- Presses a felt brake ring on a wire spool, so that the spool does not run on when feeding stops.
- Datum: end face of the fixed spindle. The cap's underside works 3.7 mm above it, and up to 3 mm further out with wide spools.
- Felt ring, glued underneath: 72 mm outside, 53 mm inside.
- An M8 screw on the axis holds the cap. Under its 16 mm washer sits a spring, 14 mm across, 16 mm long when fitted, pressing with 38 N.
- An 8 mm pin, 15 mm off the axis, stands 10 mm out of the spindle and must stop the cap from turning.
- Taken off by hand at each spool change.
- Workshop dust.
- 400 a year.

If the cap turned with the spool it would work the screw loose and change the brake. It therefore slides on the pin and only floats. The pin's hole is 10 mm wide for easy fitting and 11 mm deep, so the pin never bottoms, even when the felt is worn away.

The cap is turned from 6061 bar. The flange is 74 mm across and 8 mm thick, which backs the whole felt ring. A hub rises to 18 mm and serves as a grip. The spring sits in a 14.5 mm pocket with a 6 mm floor. The hub ends 4 mm below the washer, which is the room that a 103 mm spool needs, with 1 mm to spare.

Between pocket and pin hole 2.75 mm of metal is left, ample for a brake drag well under 1 N m. Black anodising keeps the grip from wearing bright.

The part in FreeCAD (millimetres):

```python
"""Spool cap. Its underside lies on z = 0, which works 3.7 mm above the spindle's end face; z points outward, toward the screw's head."""

import math
import FreeCAD as App
import Part
from FreeCAD import Vector

CLEARANCE = {3: 3.4, 4: 4.5, 5: 5.5, 6: 6.6, 8: 9, 10: 11, 12: 13.5, 16: 18}
LEAD = 0.5  # lead-in chamfer
DOWEL = 8
CAP_FLOOR = 6
CAP_PIN = [(15, 0)]
CAP_PIN_HOLE = (DOWEL + 2, 11)
BRAKE_SPRING = 14
BRAKE_FITTED = 16
CAP_FLOAT = 4  # until the cap meets the washer
CAP_HIGH = CAP_FLOOR + BRAKE_FITTED - CAP_FLOAT


def broken(profile):
    """The corners (radius, height) of a section; a third number chamfers that corner."""
    points = []
    for before, (r, z, *edge), after in zip(profile[-1:] + profile[:-1], profile, profile[1:] + profile[:1]):
        for other in (before, after) if edge else ():
            share = edge[0] / math.dist((r, z), other[:2])
            points.append((r + (other[0] - r) * share, z + (other[1] - z) * share))
        points += [] if edge else [(r, z)]
    return points


def turned(profile):
    points = [Vector(r, 0, z) for r, z in broken(profile)]
    section = Part.Face(Part.makePolygon(points + points[:1]))
    return section.revolve(Vector(0, 0, 0), Vector(0, 0, 1), 360)


CAP_PROFILE = [(CLEARANCE[8] / 2, 0), (37, 0, LEAD), (37, 8, 2), (24, 8), (22, CAP_HIGH, 2), (BRAKE_SPRING / 2 + 0.25, CAP_HIGH), (BRAKE_SPRING / 2 + 0.25, CAP_FLOOR), (CLEARANCE[8] / 2, CAP_FLOOR)]

cap = turned(CAP_PROFILE)
d, depth = CAP_PIN_HOLE
for x, y in CAP_PIN:
    cap = cap.cut(Part.makeCylinder(d / 2, depth, Vector(x, y, 0)))

result = cap
Part.show(result)
```
